A robot arm's shoulder bearing is bolted to an aluminium plate by four M6 button-head screws. The same screws hold a nylon sensor cap. Nylon creeps under load, and the bearing would come loose with it. This part takes the screws' force past the cap.

- Cap flange under the screw heads: 5.5 mm thick. Its holes will be made 0.3 mm larger than this part.
- Screw heads: 10.5 mm across. They must still hold the cap.
- Tightening force: 4 kN a screw.
- Outdoors, in rain.
- Four per robot, so twenty a year.

Two things pull on the outside diameter. A thick wall spreads the force, but the screw's head must still reach over the cap. At 9 mm outside, the cap's hole is 9.3 mm, and the 10.5 mm head overlaps the nylon by 0.6 mm all round.

The bore is 6.6 mm for the M6 screw, and the length is the flange's 5.5 mm, so the head lands on the sleeve and only just holds the cap.

Small 0.2 mm chamfers leave an end ring from 7.0 to 8.6 mm, or 19.6 mm². At 4 kN it presses with 204 MPa, which steel takes and the aluminium plate below still bears. Free-cutting steel turns quickly from bar, and zinc plating keeps off rust.

The part in CadQuery (millimetres):

```python
"""Cap sleeve."""

import cadquery as cq

CAP_RIM = 5.5
CAP_SLEEVES = {6: (6.6, 9), 4: (4.3, 6.4)}  # bore and outside, by screw


def sleeve(bore, outside, length, edge=0.4):
    return (
        cq.Workplane("XY")
        .circle(outside / 2)
        .circle(bore / 2)
        .extrude(length)
        .edges("%CIRCLE")
        .chamfer(edge)
    )


def make_cap_sleeve():
    """The screws clamp the bearing's seat through steel, not through the cap's nylon."""
    return sleeve(*CAP_SLEEVES[6], CAP_RIM, 0.2)


result = make_cap_sleeve()
```
